- Carries a mirror cup, tilted at 45°, in front of a hollow rotary table.
- Datum: the table's outer flange face; distances run along its axis toward the mirror.
- Table: 16 mm bore, 27.8 mm long. Its flange is 33 mm across with four M2.5 threads on a 26.6 mm circle, the first 28.6° from the tilt's plane, counter-clockwise seen from the flange side.
- The cup's flat back crosses the axis at 59 mm, at 45°. It has an M4 thread on the axis, and two 2.5 mm dowels that stand out 3.5 mm, 9.2 mm apart and 3.5 mm up the slant toward the flange.
- The shaft goes in and out from the flange side with the cup off. The cup is released from that side too, with an M4 x 40 cap screw.
- Load: 0.6 kg at 87 mm, torque 0.8 N m. It may sag by 0.01°.
- −40 to +30 °C.
- 3 a year.

The shaft fills the table's bore at 15.98 mm, as thick as it can be and still slide through. Its play there leaves the flange alone to hold it, 87 mm from the load, and the 8 mm bore for the screw's head leaves a second moment of area of 3,000 mm⁴. In 6061-T6, 5.9 N then gives a slope of 5.9 x 87²/(2 x 69,000 x 3,000) = 0.00011 rad, or 0.006°, of the 0.01° allowed. Steel would only add weight.

It is turned with a 33 x 2.5 mm flange, then the far end is milled at 45° to take the cup's back. The slant's sharp tip is cut 0.5 mm short. Two dowel holes in the slanted face place the cup and carry the torque, so the screw only pulls.

The screw runs down the middle. An 8 mm bore sinks its head 29 mm deep from the flange, so a 40 mm screw reaches the cup's thread. The rest is drilled 4.5 mm, which keeps the part beyond the table nearly solid.

CAD program (CadQuery, mm):

```python
"""Mirror shaft. Passes through the hollow table; a bolt through its length draws the cup onto its slanted end.

The table's outer flange face is at z = 24.3, and the mirror lies toward -z."""

import math
import cadquery as cq

SLIP = 0.02  # play of a pilot or a dowel
SMALL_DOWEL = 2.5
LEAD_IN = 0.3
CLEAR = {2: 2.2, 2.5: 2.7, 3: 3.4, 4: 4.5, 5: 5.5}

EL_TEETH = 44
EL_H = 21
EL_HOME = 31 * 360 / EL_TEETH  # turns the flange's holes onto the table's threads
SHAFT_D, FLANGE_D, FLANGE_GAP, EL_FLANGE_T, SHAFT_FLANGE_T = 16, 33, 0.3, 3, 2.5
PLATFORM_X0 = -135
MIRROR_GAP = 78  # from the centre of the product's other mirror, which lies at z = STAGE_X
UPRIGHT_T = 6
MIRROR_FACE = 20
CUP_DOWELS = [(3.5, -9.2 / 2), (3.5, 9.2 / 2)]  # from where the axis leaves the cup's back
DRAW_BOLT_SUNK = 29
DRAW_BOLT_ROOM = 8

EL_FLANGE_Z = EL_H + FLANGE_GAP + EL_FLANGE_T
STAGE_X = PLATFORM_X0 - UPRIGHT_T
MIRROR_Z = STAGE_X + MIRROR_GAP  # the mirror's centre on z
SHAFT_END_Z = MIRROR_Z + MIRROR_FACE * math.sqrt(2)
SHAFT_END = cq.Plane(origin=(0, 0, SHAFT_END_Z), xDir=(1, 0, 1), normal=(1, 0, -1))
SHAFT_TIP = SHAFT_END_Z - SHAFT_D / 2 + 0.5

# flange and shaft
shaft = (
    cq.Workplane("XY", origin=(0, 0, EL_FLANGE_Z))
    .circle(FLANGE_D / 2)
    .extrude(SHAFT_FLANGE_T)
    .faces(">Z")
    .edges()
    .chamfer(LEAD_IN)
    .faces("<Z")
    .workplane(origin=(0, 0, 0))
    .circle((SHAFT_D - SLIP) / 2)
    .extrude(EL_FLANGE_Z - SHAFT_TIP)
)

# slanted end
shaft = shaft.cut(cq.Workplane(SHAFT_END).rect(40, 40).extrude(20))

# flange screws, draw bolt and the cup's dowels
shaft = (
    shaft.faces(">Z")
    .workplane(origin=(0, 0, 0))
    .polarArray(13.3, 45 + EL_HOME, 360, 4)
    .hole(CLEAR[2.5], SHAFT_FLANGE_T)
    .faces(">Z")
    .workplane(origin=(0, 0, 0))
    .cboreHole(CLEAR[4], DRAW_BOLT_ROOM, DRAW_BOLT_SUNK)
    .copyWorkplane(cq.Workplane(SHAFT_END))
    .pushPoints(CUP_DOWELS)
    .hole(SMALL_DOWEL + SLIP, 4.5)
)

result = shaft
```
